- Insulates and carries four contact fingers that pass through a switch box's floor into a live 240 V busway.
- Datum: floor's upper face z = 0; duct centreline y = 0; first finger x = 0.
- Fingers, 20 x 13 mm overall, at (0, -36), (40, -12), (0, 12), (52, 36), entered from above.
- Their straps are bolted with M5 at (0, -50), (40, -26), (0, 26), (52, 68), undersides at z = 14.5. No bolt may clamp through plastic.
- Floor: 1.5 mm thick; window x = -14 to 66, y = -47 to 47; screws from below at (24, -62.4) and (24, 63.5).
- Phase conductors arrive from -x, shut in by the switch's base and side frames as far as x = -36. From there a flat shield covers them at z = 28.5; it spans x = -35 to 76 and y = -72 to 48, and is held by 4.2 mm thread-cutting screws at (24, 26) and (40, -52).
- An 18 mm wide neutral lug lies along x over the fourth bolt, on the 3.2 mm thick strap; its cable screw, at x = 73, must not twist it.
- Spacing between poles: 19 mm in air, 31.8 mm over surfaces. Keep out a 12 mm finger.
- Room: x = -33 to 85. 1,500 a year.

Four live fingers go through one window in earthed steel, so a single moulding closes the window and surrounds each finger. It is compression moulded in glass-filled polyester (BMC), which resists tracking and heat. The mould parts at the plate's underside, with 1° of draft both ways.

The plate is 4 mm thick and 115 x 157 mm, and overlaps the window all round. Shrouds of 27 x 21 mm line each finger's way and reach 12 mm below the floor. Their 21 x 14 mm pockets let the riveted fingers drop in from above.

Posts under the strap bolts take flanged brass inserts. Each strap is clamped on the insert's collar, metal to metal.

A 4 mm thick wall rises to the shield and fences in the phase terminals, open only towards -x, where the conductors enter. Two more barriers stand beside the middle conductor and lengthen the paths between poles.

The neutral lug lies in an 18.4 mm wide cradle, which takes its screw's torque.

CAD program (CadQuery, mm):

```python
"""Finger block."""

from itertools import pairwise
import cadquery as cq

SHEET = 1.5
FRAME_T = 2.5
HEAVY = 4
COPPER = 3.2
DRAFT, PLAY = 1, 0.2
PILOT = 3.6
PILOT_L = 12.5
SPACER = 5
BACK = 41
FLOOR = BACK + SHEET
BLOCK_X = 24
BAR_PITCH = 24
FINGER_W = 20
FOOT = 14
NEUTRAL_FOOT = 32
FINGERS = [(x, (i - 1.5) * BAR_PITCH, foot)  # phases A, B, C; the offset neutral prevents reversed mounting
           for i, (x, foot) in enumerate([(0, -FOOT), (40, -FOOT), (0, FOOT), (52, NEUTRAL_FOOT)])]
BLOCK_TOP, SHROUD_L, SHROUD_W, INSERT_D, INSERT_L, COLLAR_T = 57, 27, 21, 6.4, 9, 1
SHIELD_X, SHIELD_Y, SHIELD_Z, SHIELD_POSTS = (-35, 76), (-72, 48), 71, [(24, 26), (40, -52)]
POLE_PITCH = 38
MID_Y = -12
LUG_W = 18
LUG_SCREW_X = 21
FAR = 50  # inner face of the switch's side frame at +y; the floor's screws are set out from its two frames
HEX_L = 3 * POLE_PITCH + HEAVY
NEAR = FAR - HEX_L - SPACER - 2 * PLAY
FRAME_Y, FOOT_HOLE = {-1: NEAR - FRAME_T, 1: FAR}, 13.5  # by side


def rounded_rects(points, length, width, radius):
    """Rounded rectangles centred on the points, ready to extrude."""
    sketch = cq.Sketch().push(points).rect(length, width).reset().vertices().fillet(radius)
    return cq.Workplane("XY").placeSketch(sketch)


h, (left, right), (near, far) = BLOCK_TOP - COLLAR_T - FLOOR, SHIELD_X, SHIELD_Y
fingers, feet = [f[:2] for f in FINGERS], [(x, y + foot) for x, y, foot in FINGERS]
screws = [(BLOCK_X, FRAME_Y[side] + FOOT_HOLE) for side in (-1, 1)]
cradle = (feet[3][0] + LUG_SCREW_X + 1, feet[3][1])
corner = (fingers[3][0] - SHROUD_L / 2, fingers[3][1] - SHROUD_W / 2)

base = (
    cq.Sketch()
    .polygon([(left + 3, near), (83, near), (83, 85), (left + 3, 85), (left + 3, near)])
    .vertices("<XY or >XY").fillet(3)
    .reset()
    .vertices("<(1,-1,0) or >(1,-1,0)").fillet(5)
)
p = cq.Workplane("XY").placeSketch(base).extrude(4, taper=DRAFT)
for depth in (h, -h):  # shrouds
    p = p.union(rounded_rects(fingers, SHROUD_L, SHROUD_W, 3).extrude(depth, taper=DRAFT))
p = p.union(cq.Workplane("XY").pushPoints(feet + screws).circle(6.5).extrude(h, taper=DRAFT))

# the neutral lug lies in a cradle, which takes its screw's torque
p = p.union(rounded_rects([cradle], 12, LUG_W + 13, 2).extrude(h + 12, taper=DRAFT))
p = p.cut(
    cq.Workplane("XY", origin=(0, 0, h + COLLAR_T + COPPER))
    .center(*cradle)
    .rect(14, LUG_W + 0.4)
    .extrude(12, taper=-DRAFT)
)

fence = [(left + 6, near + 3), (right - 3, near + 3), (right - 3, corner[1]), corner, (corner[0], far - 3), (left + 6, far - 3)]
for (ax, ay), (bx, by) in pairwise(fence):  # a wall round the live terminals, up to the shield
    wall = rounded_rects([((ax + bx) / 2, (ay + by) / 2)], abs(bx - ax) + 4, abs(by - ay) + 4, 1.5)
    p = p.union(wall.extrude(SHIELD_Z - FLOOR, taper=DRAFT))

# barriers beside the middle conductor
barriers = rounded_rects([(0, MID_Y - 15), (0, MID_Y + 15)], 46, 4, 1.5)
p = p.union(barriers.extrude(SHIELD_Z - FLOOR, taper=DRAFT))
p = p.union(cq.Workplane("XY").pushPoints(SHIELD_POSTS).circle(5.5).extrude(SHIELD_Z - FLOOR, taper=DRAFT))

for depth in (h, -h):  # pockets
    p = p.cut(rounded_rects(fingers, FINGER_W + 1, 14, 1).extrude(depth, taper=-DRAFT))
p = p.cut(
    cq.Workplane("XY", origin=(0, 0, h + COLLAR_T))
    .pushPoints(feet)
    .circle((INSERT_D - 0.06) / 2)
    .extrude(-INSERT_L - 2, taper=DRAFT / 2)
)
pilots = [(x, y, 0, 1) for x, y in screws] + [(x, y, SHIELD_Z - FLOOR, -1) for x, y in SHIELD_POSTS]
for x, y, z, up in pilots:
    p = p.cut(
        cq.Workplane(obj=cq.Solid.makeCone(
            PILOT / 2 + 0.06, PILOT / 2 - 0.06, PILOT_L, cq.Vector(x, y, z), cq.Vector(0, 0, up)
        ))
    )

result = p
```
